- Black eye of a plush toy mouse, to look like a bead 4 to 5 mm across.
- Datum: the plush's outer surface; depths run inward, square to it.
- Plush: 1.5 mm thick, soft, with a hole for the eye. It should be pinched round the eye so that no edge shows.
- Shell under it: ABS, from 1.5 to 3.0 mm deep, with a 2.3 mm hole and a flat inner face.
- Fitted from outside; the inside can be reached before the mouse is closed.
- Must stand a 70 N pull straight out, under a toy safety standard, and never come off in a child's hand.
- Indoor use.
- 400,000 a year.

A glued bead would only hold the pile, so the eye needs a stem through the shell. Bead and stem are one ABS moulding. The stem goes in straight and is then heat-formed to a head inside.

The bead is a 4.5 mm ball cut flat at its back. The flat sits 0.7 mm deep, so it squeezes the 1.5 mm plush to 0.8 mm and hides the hole's edge.

The stem tapers from 2.2 to 2.14 mm, which enters the 2.3 mm hole freely. At its thinnest it carries 70 / 3.6 = 19 MPa, about half of ABS's yield. The finished head is 3.7 mm across and bears on 6.8 mm² round the hole, about 10 MPa.

The model, in build123d:

```python
"""Eye. A bead on a stem. Its flat back clamps the fur on the shell."""

import math
from build123d import *

DRAFT = 0.7
LEAD_IN = 0.3  # chamfer on the tip of the stem as moulded
EYE_D = 4.5
EYE_PROUD = 0.3
EYE_STEM_D = 2.2
FOOT_SUNK = 0.7
STAKE_SEAT = 3
DOWN = (Align.CENTER, Align.CENTER, Align.MAX)


def slope(height, angle=DRAFT):
    return abs(height) * math.tan(math.radians(angle))


def boss(places, d, root, end, mode=Mode.ADD, tip=0, mouth=0):
    """Drafted round bosses or cored holes, d across at the free end. tip chamfers that end, and mouth flares the root."""
    way, wide = math.copysign(1, end - root), d / 2 + slope(end - root)
    levels = [(wide + mouth, root), (wide, root + way * mouth), (d / 2, end - way * tip), (d / 2 - tip, end)]
    with BuildSketch(Plane.XZ) as section:
        Polygon(*[(0, root), *dict.fromkeys(levels), (0, end)][::int(way)], align=None)
    with BuildPart() as one:
        revolve(section.sketch, Axis.Z)
    with Locations(*places):
        return add(one.part, mode=mode)


def stem(d, staked):
    """A stem through fur and shell. Its end is heat-staked to a head inside; as moulded it stands straight, with the same volume."""
    with BuildPart() as head:
        with Locations((0, 0, -STAKE_SEAT)):
            Cylinder(0.85 * d, 0.6 * d, align=DOWN)
        fillet(head.edges().sort_by(Axis.Z)[0], 0.4 * d)
    thin = d - 2 * slope(STAKE_SEAT - FOOT_SUNK)
    if staked:
        boss([(0, 0)], thin, -FOOT_SUNK, -STAKE_SEAT)
        add(head.part)
    else:
        length = head.part.volume / (math.pi * (thin - slope(1.6 * d)) ** 2 / 4)
        boss([(0, 0)], thin - 2 * slope(length), -FOOT_SUNK, -STAKE_SEAT - length, tip=LEAD_IN)


staked = True

with BuildPart() as p:
    with Locations((0, 0, EYE_PROUD)):
        Sphere(EYE_D / 2)
    split(bisect_by=Plane.XY.offset(-FOOT_SUNK))
    stem(EYE_STEM_D, staked)

result = p.part
```
